Everything on a sideways-sliding tree planter hangs from this member. Measured from its right end, it spans 1,350 mm between two end plates, which also hold the slide bars below. Two tower plates meet its rear at 520 and 820 mm, a tiller's hanger clasps it from 170 to 190 mm, and a valve stand rests on top about 560 mm. The headstock's top edge passes 87 mm below its axis at the closest, and the headstock's mast 62 mm in front. It carries 4.3 kN of planter, which also twists it with 1.8 kNm. If a stump stops the tiller during a sideways move, the shift cylinder's full push of 25 kN (40 mm bore, 200 bar) acts along its length at ground level, 690 mm below the axis and 530 mm behind it. It stays outdoors in mud. The yearly need is 20.

Twist and bending come together, so a closed section suits better than a channel. I take hot-finished square tube in S355, 100 × 10 mm, sawn to 1,350 mm. The neighbouring plates weld straight to its flat faces.

The stump case governs. If the hanger passed all of it into the beam, 25 kN × 0.69 m = 17.25 kNm and 25 kN × 0.53 m = 13.25 kNm would bend it two ways. With a 5 mm wall, which has about 54,000 mm³, that adds up to 565 MPa at a corner, 210 MPa above the yield of S355. A 60 × 5 mm tube has about 16,800 mm³ and would reach about 1,820 MPa.

So the wall is 10 mm, which gives about 90,600 mm³. The full push then bends a sharp corner to 30.5 kNm / 90,600 mm³ = 337 MPa. Its pull along the tube adds 25 kN / 3,430 mm² = 7 MPa, and the planter's weight at most 4.3 kN × 1.35 m / 4 = 1.45 kNm, or 16 MPa. The corner's 15 mm rounding takes off about 30 MPa. That leaves about 330 MPa, 25 MPa below yield: a thin margin, but for a push that the hanger won't pass on whole.

The tube weighs 36 kg, 17 kg more than with a 5 mm wall. Its corners stand about 2 mm off the 10 mm corners of the hanger's opening, so the fillet there is made 2 mm larger.

The planter's twist adds little: 1.8 kNm / (2 × 90² × 10) = 11 MPa in shear. Half the height is 50 mm, which leaves 37 mm above the headstock and 12 mm behind its mast. The tube has no holes; everything on it is welded, and the whole frame is powder-coated afterwards.

The model, in build123d:

```python
"""Cross beam, lying along Z: its right end is at z = -1200, its left end at z = 150."""

from math import acos, sin, tan
from build123d import *

X, Y, Z = (1, 0, 0), (0, 1, 0), (0, 0, 1)
THROUGH = 3000


def both(half, middle=0):
    return middle - half, middle + half


CARRIAGE_Y = (-1200, 150)
CROSS_BEAM, CROSS_WALL, CROSS_CORNER = 100, 10, 15  # hot-finished; a 5 mm wall would yield when a stump stops the tiller


def sketch_plane(axis, level=0):
    """The plane across an axis at a level, and the way in which levels rise."""
    if isinstance(axis, Plane):
        return axis.offset(level), axis.z_dir
    return {X: Plane.YZ.offset(level), Y: Plane.XZ.offset(-level), Z: Plane.XY.offset(level)}[axis], Vector(axis)


def path(points, closed=False):
    """Straight lines through (u, v); a third number rounds that corner."""
    spots, runs = [Vector(p[0], p[1]) for p in points], []
    for k, p in enumerate(points):
        if len(p) < 3 or not p[2]:
            runs.append([spots[k]])
            continue
        a, b = ((spots[j % len(spots)] - spots[k]).normalized() for j in (k - 1, k + 1))
        half = acos(a.dot(b)) / 2
        back, rise = p[2] / tan(half), p[2] / sin(half) - p[2]
        runs.append([spots[k] + a * back, spots[k] + (a + b).normalized() * rise, spots[k] + b * back])
    edges = []
    for run, following in zip(runs, runs[1:] + [runs[0] if closed else None]):
        if len(run) == 3:
            edges.append(Edge.make_three_point_arc(*run))
        if following and (following[0] - run[-1]).length > 1e-6:
            edges.append(Edge.make_line(run[-1], following[0]))
    return Wire(edges)


def rect(u0, u1, v0, v1, r=0):
    return [(u0, v0, r), (u1, v0, r), (u1, v1, r), (u0, v1, r)]


def centred(w, h, r=0, at=(0, 0)):
    return rect(*both(w / 2, at[0]), *both(h / 2, at[1]), r)


def pad(axis, outline, start, end, mode=Mode.ADD):
    """Extrudes an outline, or a tuple of outlines, between two levels of an axis."""
    plane, way = sketch_plane(axis, start)
    faces = [plane * Face(o if isinstance(o, Wire) else path(o, True)) for o in (outline if isinstance(outline, tuple) else (outline,))]
    extrude(faces, abs(end - start), dir=way * (1 if end > start else -1), mode=mode)


def cut(axis, outline, start=-THROUGH, end=THROUGH):
    pad(axis, outline, start, end, Mode.SUBTRACT)


def square_tube(size, wall, start, end, corner=None):
    corner = corner or 2 * wall
    pad(Z, centred(size, size, corner), start, end)
    cut(Z, centred(size - 2 * wall, size - 2 * wall, corner - wall))


with BuildPart() as beam:
    square_tube(CROSS_BEAM, CROSS_WALL, *CARRIAGE_Y, CROSS_CORNER)

result = beam.part
```
